This compound gear is the moving member of a toy's one-way clutch: its loose 1.5 mm pin shifts 2.4 mm sideways at each press, so that one mesh stays closed while the other opens and shuts. From the gearbox's middle plane, along the pin, a PA6 driver with 19 teeth lies at -4.5 to 0 mm and 9.02 mm centres, and a PA6 pinion with 10 pointed teeth at 0.4 to 3.6 mm and, when shut, 9.62 mm centres; all are module 0.6, 20 degrees, shifted out 0.3 module, and the speed must rise 1.9 times and then 2.1 times. The driver's 3 mm sleeve passes beside it, housing faces stand at -4.95 and 3.35 mm, and the torque here is 32 N mm in play and up to 87 N mm when the drive is blocked. Yearly need: 200,000.

The two ratios give 10 teeth toward the driver and 21 toward the pinion. Both neighbours are PA6, so this one is moulded in acetal.

The 21-tooth wheel enters its mesh from the side, often with the other gear standing still. Flat tooth tips could butt and hold the clutch open, so these teeth run out to a small radius instead of a land. Their tips still pass the driver's sleeve.

The 10-tooth part fills -4.5 to 0.4 mm and the wheel 0.4 to 3.2 mm, so they support each other without a gap. An 8.8 mm recess leaves a 1.5 mm web in the wheel and takes the gate's pip off the running faces. The 4 mm hub stands 0.3 mm proud on the near side, giving 0.15 mm of play at each housing face. The 1.7 mm bore turns freely on the pin. Both tooth rings and the bore are formed in one mould half, which keeps them concentric.

The model, in build123d:

```python
"""Sliding gear."""

from math import acos, cos, degrees, hypot, pi, radians, tan
from build123d import *

WALL = 1.5
DRAFT = 0.6
PLAY = 0.2  # running fits, on the diameter
MODULE, PRESSURE_ANGLE, SHIFT, BACKLASH = 0.6, 20, 0.3, 0.12  # every gear is shifted out, which thickens its roots
PINION_TEETH = 10
WHEEL_TEETH = 21
PINION_FORM = (0.9, 1.3)
CLUTCH_WHEEL_FORM = (1.2, 1.4)
ROOT_RADIUS = 0.18
PIN_D = 1.5
MESH_1 = (-4.5, 0)
MESH_2 = (0.4, 3.2)
GEAR_HUB_D = 4
WHEEL_RECESS_D = 8.8
HUB_PROUD = 0.3


def pin(diameter, start, end, mode=Mode.ADD, draft=DRAFT):
    """A round boss or core pin along the local Z. It has the diameter at start and narrows toward end; a negative draft widens it."""
    radii = [diameter / 2, diameter / 2 - abs(end - start) * tan(radians(draft))][:: 1 if end > start else -1]
    with Locations((0, 0, (start + end) / 2)):
        if draft:
            Cone(*radii, abs(end - start), mode=mode)
        else:
            Cylinder(diameter / 2, abs(end - start), mode=mode)


def hole(diameter, start, end, lead_in=0, draft=0):
    """A hole along the local Z, chamfered at start."""
    pin(diameter, start, end, Mode.SUBTRACT, draft)
    if lead_in:
        pin(diameter + 2 * lead_in, start, start + (lead_in + 0.05) * (1 if end > start else -1), Mode.SUBTRACT, 45)


def teeth(count, form, pointed=False):
    """The outline of an involute gear with a tooth on +X and rounded roots. Pointed teeth end in a small radius in place of a land."""
    alpha, pitch_r = radians(PRESSURE_ANGLE), MODULE * count / 2
    base_r, tip_r, root_r = pitch_r * cos(alpha), pitch_r + MODULE * (form[0] + SHIFT), pitch_r - MODULE * (form[1] - SHIFT)
    half = (MODULE * (pi / 2 + 2 * SHIFT * tan(alpha)) - BACKLASH / 2) / (2 * pitch_r) + tan(alpha) - alpha

    def flank(r, side):
        roll = acos(min(base_r / r, 1))
        return Vector(r, 0).rotate(Axis.Z, side * degrees(half - tan(roll) + roll))

    radii = [base_r + (tip_r - base_r) * (k / 4) ** 2 for k in range(5)]
    with BuildSketch() as tooth:
        with BuildLine():
            below, above = [Spline([flank(r, side) for r in radii]) for side in (-1, 1)]
            if pointed:
                TangentArc(below @ 1, above @ 1, tangent=below % 1)
            else:
                ThreePointArc(below @ 1, (tip_r, 0), above @ 1)
            Polyline(below @ 0, (root_r / 2, (below @ 0).Y), (root_r / 2, (above @ 0).Y), above @ 0)
        make_face()
    with BuildSketch() as outline:
        Circle(root_r)
        with PolarLocations(0, count):
            add(tooth.sketch)
        fillet([v for v in outline.vertices() if hypot(v.X, v.Y) < root_r + 0.01], ROOT_RADIUS)
    return outline.sketch


SLIDING_HUB = (MESH_1[0] - HUB_PROUD, MESH_2[1])

with BuildPart() as gear:
    with BuildSketch(Plane.XY.offset(MESH_1[0])):
        add(teeth(PINION_TEETH, PINION_FORM))
    extrude(amount=MESH_2[0] - MESH_1[0])
    with BuildSketch(Plane.XY.offset(MESH_2[0])):
        add(teeth(WHEEL_TEETH, CLUTCH_WHEEL_FORM, pointed=True))
    extrude(amount=MESH_2[1] - MESH_2[0])
    hole(WHEEL_RECESS_D, MESH_2[1], MESH_2[0] + WALL)
    pin(GEAR_HUB_D, *SLIDING_HUB, draft=0)
    hole(PIN_D + PLAY, *SLIDING_HUB, PLAY)

result = gear.part
```
